Wanted, 50,000 a year: the front cover of a 440.6 mm long, 1U rack cable duct, which hides the cords, opens up or down by at least 150 degrees, stays open, and comes off by hand at 10 to 35 N an edge, 1,000 times. From the centre of the plane across the duct's finger tips, eight seats of 2.4 mm diameter lie 8 mm back and ±19.525 mm up, in pairs about x = ±139.2 mm; from each pair's middle, the square catches end at 12.6 mm, the lug faces at 14 mm, and hold-open nubs, 4.2 mm back and ±15.725 mm up, at 14.9 mm. There is room out to 18.5 mm from that middle and 15 mm back, cords start 6 mm back elsewhere, the height limit is 43.65 mm, and the material must be V-0 for indoor use.

Since either edge must be hinge or latch, both get the same joint: a bracket at each seat, with a 2.2 mm pin that reaches 0.6 mm behind the catch. A 1.6 mm blade lets the pin spring sideways. The pin's 35 degree bevel meets the catch only near shut, so the row that acts as hinge stays captive when the cover swings. A tail on each bracket snaps past the nub to hold the cover open.

V-0 ABS, injection moulded, gives plate and springs in one piece. Pins and heads lie beyond the edge of the 36 mm high plate, so the mould opens straight, without slides. Beyond that edge, under pin and head, the front half of the mould shapes the blades' sides, so their 0.5 degree draft is reversed there; unreversed, they would widen toward that half, an undercut of about 0.05 mm a side. Four tabs, one between each pair of brackets, bring the height to 43.65 mm and give the fingers a hold.

The plate is 439 mm long and 2.4 mm thick. Two 1.3 x 6 mm ribs stiffen it lengthwise, thin enough to limit sink marks on the face. Blade life and opening force need testing.

The part in CadQuery (millimetres):

```python
"""Cover. Its back lies on z = 0, 1 mm in front of the duct's finger tips, the brackets point to +z, and -y is up in the rack."""

from math import radians, tan
import cadquery as cq

PANEL_H = 43.65
HALF = PANEL_H / 2
FLOOR_R = 0.5
DRAFT, SHUT_OFF = 0.5, 3  # degrees: on walls, and where steel shuts on steel
PLAY = 0.2
FINGERS, PITCH = 11, 34.8
FINGER_X = [(i - FINGERS // 2) * PITCH for i in range(FINGERS)]
COVER_L, COVER_H, COVER_T, COVER_R = 439, 36, 2.4, 0.6
COVER_Y = -58  # its back, on the duct's own depth scale, where the finger tips lie at -57; PIVOT_Y is on the same scale
TAB_W, TAB_ANGLE, TAB_X = 18, 70, FINGER_X[-2]
FIELD_W, FIELD_H, FIELD_DEPTH, FIELD_AT = 26, 9, 0.5, (-191, -11)
SPINE_L, SPINE_T, SPINE_H, SPINE_GAP = 410, 1.3, 6, 13  # two ribs along its back, between the finger rows
LUG_X = 14
PIVOT_Y, PIVOT_Z, PIN_D = -49, 2.3, 2.2
CATCH_X = 12.6
GRIP = 0.6
BEVEL_H, BEVEL_ANGLE = GRIP + PLAY, 35  # a pin's bevel faces the catch only near shut, so the row that is the hinge stays captive
TAIL_L, TAIL_LAND, TAIL_LEAD = 3.5, 1.2, 25  # the tail's land, and its lead-in in degrees
BRACKET_X, BRACKET_T, BRACKET_L, HEAD_Z, SHOULDER_Z = LUG_X + PLAY, 3.4, 14, 5.5, 2
BLADE_T, BLADE_W, WAIST_W, WAIST_Z = 1.6, 5, 2, 3  # its root on the cover's back, and its waist, which clears the nub
REACH = PIVOT_Y - COVER_Y  # from the cover's back to the pins' axis


def half_space(origin, normal):
    """A block on the normal's side of a plane, larger than a bracket."""
    size = 2 * PANEL_H
    return cq.Workplane(cq.Plane(origin, normal=normal)).box(size, size, size, centered=(True, True, False))


def bracket():
    """Beside a tab, on its +x side: a blade that wraps the cover's edge, and a head with the pin and the tail."""
    pin_x, edge, tail = CATCH_X - GRIP, COVER_H / 2, BRACKET_L - TAIL_L
    lean = tan(radians(BEVEL_ANGLE))
    beyond = half_space((0, edge, 0), (0, 1, -tan(radians(SHUT_OFF))))  # where the front half of the mould reaches up past the cover's edge
    section = cq.Workplane("XY", origin=(BRACKET_X, HALF - BLADE_W, REACH))
    upper = section.rect(BRACKET_T, BLADE_W, centered=False).extrude(BRACKET_L - REACH, taper=DRAFT)
    lower = (
        section.rect(BRACKET_T, BLADE_W, centered=False)
        .extrude(REACH - HEAD_Z, taper=DRAFT)
        .mirror("XY", (0, 0, REACH))
    )
    # The tail's lead-in over the nub
    lead_in = (
        cq.Workplane("XY", origin=(BRACKET_X, HALF - TAIL_LAND, tail))
        .transformed(rotate=(0, 0, TAIL_LEAD))
        .moveTo(-BRACKET_T / 2, 0)
        .rect(BRACKET_T, 2 * BLADE_W)
        .extrude(TAIL_L)
    )
    pin = (
        cq.Workplane("YZ", origin=(pin_x, HALF - PIVOT_Z, REACH))
        .circle(PIN_D / 2)
        .extrude(BRACKET_X + BLADE_T - pin_x)
    )
    head = (
        upper.union(lower)
        .cut(lead_in)
        .union(pin)
        .intersect(half_space((pin_x + BEVEL_H, 0, REACH - PIN_D / 2), (1, 0, lean)))
        # Head and pin lie beyond the cover's edge, so that the mould needs no slide
        .intersect(beyond)
    )
    profile = (
        cq.Workplane("YZ")
        .polyline([(edge - BLADE_W, 0), (edge, COVER_R - COVER_T), (HALF - PLAY, SHOULDER_Z), (HALF - PLAY, tail),
                   (edge + WAIST_W, tail), (edge - WAIST_W, WAIST_Z)])
        .close()
        .extrude(PITCH)
    )
    blade = (
        cq.Workplane("XY", origin=(BRACKET_X, 0, COVER_R - COVER_T))
        .rect(BLADE_T, PANEL_H, centered=False)
        .extrude(BRACKET_L, taper=DRAFT)
        .cut(beyond)
    )
    # Beyond the edge the blade's draft is reversed: its sides narrow toward the cover's face, flush with the head's
    blade_front = (
        cq.Workplane("XY", origin=(BRACKET_X, 0, REACH))
        .rect(BLADE_T, PANEL_H, centered=False)
        .extrude(REACH + COVER_T - COVER_R, taper=DRAFT)
        .mirror("XY", (0, 0, REACH))
        .intersect(beyond)
    )
    return blade.union(blade_front).intersect(profile).union(head)


# Outline: the long edge with its two tabs, and the same turned half round
tip_w = TAB_W - 2 * (HALF - COVER_H / 2) / tan(radians(TAB_ANGLE))
long_edge = [(-COVER_L / 2, COVER_H / 2)]
for x in (-TAB_X, TAB_X):
    long_edge += [(x - TAB_W / 2, COVER_H / 2), (x - tip_w / 2, HALF), (x + tip_w / 2, HALF), (x + TAB_W / 2, COVER_H / 2)]
long_edge.append((COVER_L / 2, COVER_H / 2))

cover = (
    cq.Workplane("XY")
    .polyline(long_edge + [(-x, -y) for x, y in long_edge])
    .close()
    .extrude(-COVER_T)
    .edges("|Z")
    .fillet(2 * COVER_R)
    .faces("<Z")
    .edges()
    .fillet(COVER_R)
)

# Label field
field = (
    cq.Workplane("XY", origin=(*FIELD_AT, -COVER_T))
    .box(FIELD_W, FIELD_H, FIELD_DEPTH, centered=(True, True, False))
    .edges("|Z")
    .fillet(COVER_R)
)
cover = cover.cut(field)

# Ribs, rounded toward the cords
ribs = (
    cq.Workplane("XY")
    .rarray(1, SPINE_GAP, 1, 2)
    .slot2D(SPINE_L, SPINE_T)
    .extrude(SPINE_H, taper=DRAFT)
    .edges(">Z")
    .fillet(FLOOR_R)
)
cover = cover.union(ribs)

# Eight brackets: both sides of each tab, on both edges
pair = bracket().mirror("YZ", union=True)
brackets = pair.union(pair.rotate((0, 0, 0), (0, 0, 1), 180))
for x in (-TAB_X, TAB_X):
    cover = cover.union(brackets.translate((x, 0, 0)))

result = cover
```
